Under each fender of a firefighting robot, a pipe feeds the sprays that cool the robot's side. Distances are in mm along the pipe's axis, forward from its feed end.

- Feed: a hose fitting with an M18 x 1.5 male thread, 12 long.
- Four sprays, 3 L/min each, look up at 170, 468, 784 and 1,110. Each screws into a stainless boss, 17 across, with an 8.9 spigot.
- A lance, 12 L/min, with the same thread as the feed, starts 1,204 forward and 23 below the axis, and points 22° down.
- Four stainless arms, 80 wide, cross above at 45, 350, 697 and 1,060. The pipe hangs from their undersides and never comes off them.
- An aluminium saddle, 12 wide, holds the pipe's nose up to the fender at 1,129.
- Up to 16 bar, dirty water, heat from nearby flames. 80 a year.

The threads choose the pipe. Half-inch pipe, 21.3 x 2.8, has a 15.7 bore, so M18 x 1.5 can be tapped straight into both ends with 1.65 mm of wall left outside it. That saves two welded sockets. Pressure hardly matters: 1.6 x 15.7 / (2 x 2.8) = 4.5 MPa. Nor does flow: 24 L/min runs at 2 m/s.

It is 304 stainless, which stands dirty water and welds to the arms without a change of metal.

The run is straight for 1,135 mm, past the last spray, so that all arms, the bosses and the saddle meet a straight tube. One 22° bend of 65 mm radius, three times the diameter, then turns it down, and 48 mm of straight tube follow for the lance's thread. Four 9 mm holes in the top wall take the bosses' spigots, which locate them for welding.

Two welds are tight. The last boss stands 1,110 - 8.5 - 1,100 = 1.5 mm from the arm behind it, where no torch reaches, so the bosses are welded on before the arms. A 3 mm bead would then foul that arm by 1.5 mm. The arm's designer is therefore asked for a 3 mm chamfer on its lower front edge, 30 mm long over the pipe, which leaves the bead 1.5 mm clear. The rear edge gets the same, so that one arm still fits both sides of the robot. The first arm begins 5 mm from the feed end, over the thread and its 1.65 mm wall, where a weld would spoil the thread. The thread's drilling ends 19.5 mm in, so that arm's weld starts at 25 mm and still runs for 57 mm, up to the rear arm's own chamfer at 82 mm.

The model, in build123d:

```python
"""Spray pipe, in the fender's frame, which leans 5 degrees nose-down on the robot: its feed end is at y = 345, forward is -Y and up is +Z."""

from functools import cache
from build123d import *

T_SHELL = 3.04
T_LUG = 9.53
X, Y, Z = Vector(1, 0, 0), Vector(0, 1, 0), Vector(0, 0, 1)
DOWN = (Align.CENTER, Align.CENTER, Align.MAX)


def at(point, z=Z, x=None):
    """A place: its z is the way that a screw's head, a shaft or a face looks."""
    return Plane(origin=point, z_dir=z, x_dir=x).location


def spot(place, *local):
    return (place * Pos(*local)).position


def drill(places, d, depth=24, above=1):
    with Locations(*[p * Pos(0, 0, above) for p in places]):
        Cylinder(d / 2, depth + above, align=DOWN, mode=Mode.SUBTRACT)


FENDER_Z = 837
FENDER_UNDER = FENDER_Z - T_SHELL
SPRAY_X, SPRAY_D, SPRAY_WALL, SPRAY_Y = 510, 21.3, 2.8, (-765, -439, -123, 175)  # 1/2 inch pipe
SPRAY_Z = FENDER_UNDER - T_LUG - SPRAY_D / 2
SPRAY_BEND_Y, SPRAY_BEND_R, SPRAY_DROP, SPRAY_NOSE, SPRAY_END = -790, 65, 22, 48, 345
SPRAY_TIP = Pos(SPRAY_X, SPRAY_BEND_Y, SPRAY_Z - SPRAY_BEND_R) * Rot(SPRAY_DROP, 0, 0) * at((0, -SPRAY_NOSE, SPRAY_BEND_R), -Y, X)
SPRAY_FEED = at((SPRAY_X, SPRAY_END, SPRAY_Z), Y)


@cache
def make_spray_pipe():
    with BuildPart() as p:
        with BuildLine() as path:
            run = Line((SPRAY_X, SPRAY_END, SPRAY_Z), (SPRAY_X, SPRAY_BEND_Y, SPRAY_Z))
            bend = TangentArc(run @ 1, spot(SPRAY_TIP, 0, 0, -SPRAY_NOSE), tangent=run % 1)
            Line(bend @ 1, SPRAY_TIP.position)
        with BuildSketch(Plane(run @ 0, z_dir=run % 0)):
            Circle(SPRAY_D / 2)
            Circle(SPRAY_D / 2 - SPRAY_WALL, mode=Mode.SUBTRACT)
        sweep(path=path.line)
        drill([Pos(SPRAY_X, y, SPRAY_Z + SPRAY_D / 2) for y in SPRAY_Y], 9, SPRAY_D / 2)  # the bosses are welded on before the arms
        drill([SPRAY_TIP, SPRAY_FEED], 18, 15)  # M18 x 1.5; the first arm's weld starts 25 from the feed end, clear of it
        drill([SPRAY_TIP, SPRAY_FEED], 16.5, 19.5)
    return p.part


result = make_spray_pipe()
```
